- Base of a child's hand-worked claw. The palm pushes on its heel with up to 150 N.
- Datum: middle of the heel edge; x forward, y to the side. Both sides are alike.
- Slider: 73.4 mm wide, 69 mm long, in the frame's own plane. The frame guides its sides and stops its front edge at x = 113.1. It needs 25.3 mm of free travel back from there.
- Jaws: on the front face, turning on pins 12.1 mm across at x = 126, y = ±38.5.
- Drive pins: also 12.1 mm, passing through the frame 24 mm from each jaw pivot. They swing 62.6°, from 27.7° inward of the x direction to 90.3°. The frame must not stop them.
- Guide keys: flat stems 16 × 3 mm, long side along x, held without glue at x = 75.5, y = ±42.7.
- Rubber bands, 1.5 mm square: hooked at x = 47.5, y = ±50, pulling forward with 3 N.
- Dry classroom use; 10,000 a year.

Everything here is an opening in a flat plate, and the key slots must follow the sheet's real thickness, so I laser-cut it from 3 mm plywood, 158 × 106 mm. The small openings come first and the outline last.

The window is 74 mm wide, 0.3 mm clear of the slider at each side, and leaves 27.1 mm of travel. That sets the heel bar at 17 mm. With 150 N spread over the window's width and the rails 90 mm apart, the bar sees about 14 MPa on its full section.

Pivot holes and curved slots are 12.5 mm wide. The slots run 2° past the drive pins at the open end and 4° at the shut end, so slack pins don't strike. The curved slots leave walls of at least 4.8 mm to the window and 4.1 mm to the nose.

The key slots are 0.08 mm tight, with a nib in each end that bites 0.15 mm, so 0.3 mm for the pair. An L-shaped notch behind a 3 mm prong keeps each band from slipping off.

The part in CadQuery (millimetres):

```python
"""Frame. Origin in the middle of the heel edge."""

import math
import cadquery as cq

T = 3  # basswood plywood, for every wooden piece; set it to each batch's gauged thickness, and all fits follow
HOLE = 12.5  # all pin holes, and the width of the curved slots
PRESS = 0.08  # slots and slits are this much under what they grip
NIB_PRESS = 0.3  # and this much at their nibs, more than the scatter of laser and sheet together
NIB_R = 8
PIVOT_X, PIVOT_Y = 126, 38.5
CRANK = 24  # jaw pivot to drive pin
LINK = 45  # drive pin to slider pin
SLIDER_PIN_Y = PIVOT_Y - CRANK  # the links pull straight and square to the cranks as the jaws meet
OPEN = 62.3  # of each row of teeth to the centre line, at rest
FRAME_L, FRAME_W, NOSE_W, CORNER_R = 158, 106, 91, 5.5
SHOULDER_X, SHOULDER_L, SHOULDER_R = 133, 5, 3  # where the sides step in under the jaws
HEEL_BAR = 17
WINDOW_W = 74
NOTCH_X, NOTCH_L, NOTCH_W, PRONG_W = 35.5, 12, 2.7, 3
OPEN_OVERRUN = 2  # degrees by which the curved slots outrun the drive pins
SHUT_OVERRUN = 4  # 2 more at this end, so that the jaws meet first on slack pins
PIN_BAR = 18
KEY_X, KEY_Y = 75.5, 42.7
KEY_W = 16
CHIN = (77, -38.1)


def on_jaw(x, y, angle=OPEN):
    """A point of the left jaw, in the claw's coordinates."""
    a = math.radians(angle)
    return (
        PIVOT_X + x * math.cos(a) - y * math.sin(a),
        PIVOT_Y + x * math.sin(a) + y * math.cos(a),
    )


def slider_pin(angle):
    """Where the left slider pin stands at that jaw angle."""
    x, y = on_jaw(0, -CRANK, angle)
    return (x - math.sqrt(LINK**2 - (y - SLIDER_PIN_Y) ** 2), SLIDER_PIN_Y)


PIVOT = on_jaw(0, 0)
SLIDER_PIN = slider_pin(OPEN)
SHUT = -math.degrees((PIVOT_Y + CHIN[1]) / CHIN[0])  # the chins meet on the centre line, just past parallel
SWING = round(OPEN - SHUT, 1)
WINDOW_END = SLIDER_PIN[0] + PIN_BAR / 2  # the slider's open stop


def corners(body, *points):
    """The body's upright edges at these points."""
    return body.newObject(
        [body.edges(cq.selectors.NearestToPointSelector((x, y, T / 2))).val() for x, y in points]
    )


def key_slot(width):
    """For a stem of that width. The nib in each end grips cut edge on cut edge, whatever the sheet's thickness."""
    end_nib = (width - NIB_PRESS) / 2 + NIB_R
    nibs = cq.Workplane("XY").pushPoints([(-end_nib, 0), (end_nib, 0)]).circle(NIB_R).extrude(T)
    return cq.Workplane("XY").rect(width - PRESS, T - PRESS).extrude(T).cut(nibs)


side, nose, shoulder_end = FRAME_W / 2, NOSE_W / 2, SHOULDER_X + SHOULDER_L
half = (
    cq.Workplane("XY")
    .polyline([(0, 0), (FRAME_L, 0), (FRAME_L, nose), (shoulder_end, nose), (SHOULDER_X, side), (0, side)])
    .close()
    .extrude(T)
)
half = corners(half, (0, side), (FRAME_L, nose)).fillet(CORNER_R)
half = corners(half, (SHOULDER_X, side), (shoulder_end, nose)).fillet(SHOULDER_R)

# L-shaped notch for the band
notch_y = side - PRONG_W - NOTCH_W
notch = (
    cq.Workplane("XY")
    .box(NOTCH_L, NOTCH_W, T, centered=False)
    .union(cq.Workplane("XY").box(NOTCH_W, NOTCH_W + PRONG_W, T, centered=False))
    .translate((NOTCH_X, notch_y, 0))
)

pivot_hole = cq.Workplane("XY").moveTo(*PIVOT).circle(HOLE / 2).extrude(T)

# The drive pin's way through the frame, an arc about the pivot
first, last = SHUT - SHUT_OVERRUN, SHUT + SWING + OPEN_OVERRUN
middle = (first + last) / 2
inner, outer = CRANK - HOLE / 2, CRANK + HOLE / 2
way = (
    cq.Workplane("XY")
    .moveTo(*on_jaw(0, -outer, first))
    .threePointArc(on_jaw(0, -outer, middle), on_jaw(0, -outer, last))
    .threePointArc(on_jaw(HOLE / 2, -CRANK, last), on_jaw(0, -inner, last))
    .threePointArc(on_jaw(0, -inner, middle), on_jaw(0, -inner, first))
    .threePointArc(on_jaw(-HOLE / 2, -CRANK, first), on_jaw(0, -outer, first))
    .close()
    .extrude(T)
)

half = half.cut(notch).cut(key_slot(KEY_W).translate((KEY_X, KEY_Y, 0))).cut(pivot_hole).cut(way)

# Window that guides the slider
window = (
    cq.Workplane("XY")
    .box(WINDOW_END - HEEL_BAR, WINDOW_W, T, centered=(False, True, False))
    .edges("|Z")
    .fillet(CORNER_R)
    .translate((HEEL_BAR, 0, 0))
)

result = half.mirror("XZ", union=True).cut(window)
```
